First gear of a micro servo's drive, on the motor shaft.
- Datum: the motor's front face, Z 0.
- Shaft: 1 mm, tip at Z 3.1, with a straight knurl 1.06 mm over its ridges from Z 1.3 to 2.9. A bush on the motor reaches Z 0.8.
- Drives a 31-tooth aluminium wheel, module 0.3, 20 degrees, profile shift -0.7, between Z 1.5 and 2.5. Centre distance 5.8 mm; reduction about 3.9:1.
- Turns in a 3.62 mm hole of the deck up to Z 1.2. Another wheel passes over it at Z 5.
- Load: 1.3 mN m at stall, up to 37,000 rpm, lightly greased.
- Quantity: 100,000 a year.

A reduction of 3.9 from 31 teeth gives 8 teeth. So few would be undercut, so the profile is shifted by +0.5, which also suits the 5.8 mm centre distance. The tips come to 3.24 mm and turn freely in the deck's hole.

The tooth load is only 1.3 / 1.2 = 1.1 N, so strength isn't the problem; grip on a thin shaft is. The bore is 1 mm, and the knurl's ridges bite about 0.03 mm into it all round. Under the tooth roots 0.47 mm of metal remains to hold that press.

At 2.1 mm long, the pinion covers the whole knurl and ends flush with the shaft's tip, so a flat ram sets its height. A small cone leads the shaft in. Free-cutting brass C360 is turned and drilled from bar, then hobbed straight through.

The model, in build123d:

```python
"""Motor pinion, standing on its lower end at z = 0, which is 1 mm above the motor's front face (the brief's Z 1).

It is pressed on until the flat ram meets the tip of the shaft.
"""

import math
from build123d import *

BORE_CHAMFER = 0.15
MOTOR_SHAFT_D = 1
MODULE = 0.3
MOTOR_PINION = (8, 0.5)
PRESSURE_ANGLE, BACKLASH, PINION_TOPPING, ROOT_ROUND = 20, 0.015, 0.1, 0.5
MOTOR_PINION_L = 2.1
STANDING = (Align.CENTER, Align.CENTER, Align.MIN)


def tip_diameter(gear):
    """Pinions' tips are a little under size, which leaves a land on their teeth."""
    teeth, shift = gear
    return MODULE * (teeth + 2 + 2 * shift - 2 * PINION_TOPPING * (shift > 0))


def toothed_outline(gear):
    """Involute teeth with fully rounded roots, the first one on +X."""
    teeth, shift = gear
    alpha = math.radians(PRESSURE_ANGLE)
    pitch_r = MODULE * teeth / 2
    base_r, root_r, tip_r = pitch_r * math.cos(alpha), pitch_r + MODULE * (shift - 1.25), tip_diameter(gear) / 2
    thickness = MODULE * (math.pi / 2 + 2 * shift * math.tan(alpha)) - BACKLASH
    foot_r = max(base_r, root_r + ROOT_ROUND * MODULE)
    flank = [foot_r + (tip_r - foot_r) * f for f in (0, 0.1, 0.35, 0.65, 1)]

    def point(tooth, side, r):
        roll = math.acos(min(base_r / r, 1))
        half = thickness / (2 * pitch_r) + (math.tan(alpha) - alpha) - (math.tan(roll) - roll)
        angle = 2 * math.pi * tooth / teeth + side * half
        return r * math.cos(angle), r * math.sin(angle)

    with BuildSketch() as outline:
        with BuildLine():
            for k in range(teeth):
                Spline([point(k, -1, r) for r in flank])
                ThreePointArc([point(k, side, tip_r) for side in (-1, 0, 1)])
                Spline([point(k, 1, r) for r in flank])
                ThreePointArc(point(k, 1, foot_r), point(k + 0.5, 0, root_r), point(k + 1, -1, foot_r))
        make_face()
    return outline.sketch


def lead_in(d, z, way, size=BORE_CHAMFER):
    """The cone that eases the mouth of a hole at height z; the hole runs up from there (1) or down (-1)."""
    with BuildPart() as cone:
        with Locations(Plane((0, 0, z), z_dir=(0, 0, way))):
            Cone(d / 2 + size, d / 2, size, align=STANDING)
    return cone.part


with BuildPart() as gear:
    extrude(toothed_outline(MOTOR_PINION), MOTOR_PINION_L)
    Cylinder(MOTOR_SHAFT_D / 2, MOTOR_PINION_L, align=STANDING, mode=Mode.SUBTRACT)
    add(lead_in(MOTOR_SHAFT_D, 0, 1), mode=Mode.SUBTRACT)

result = gear.part
```
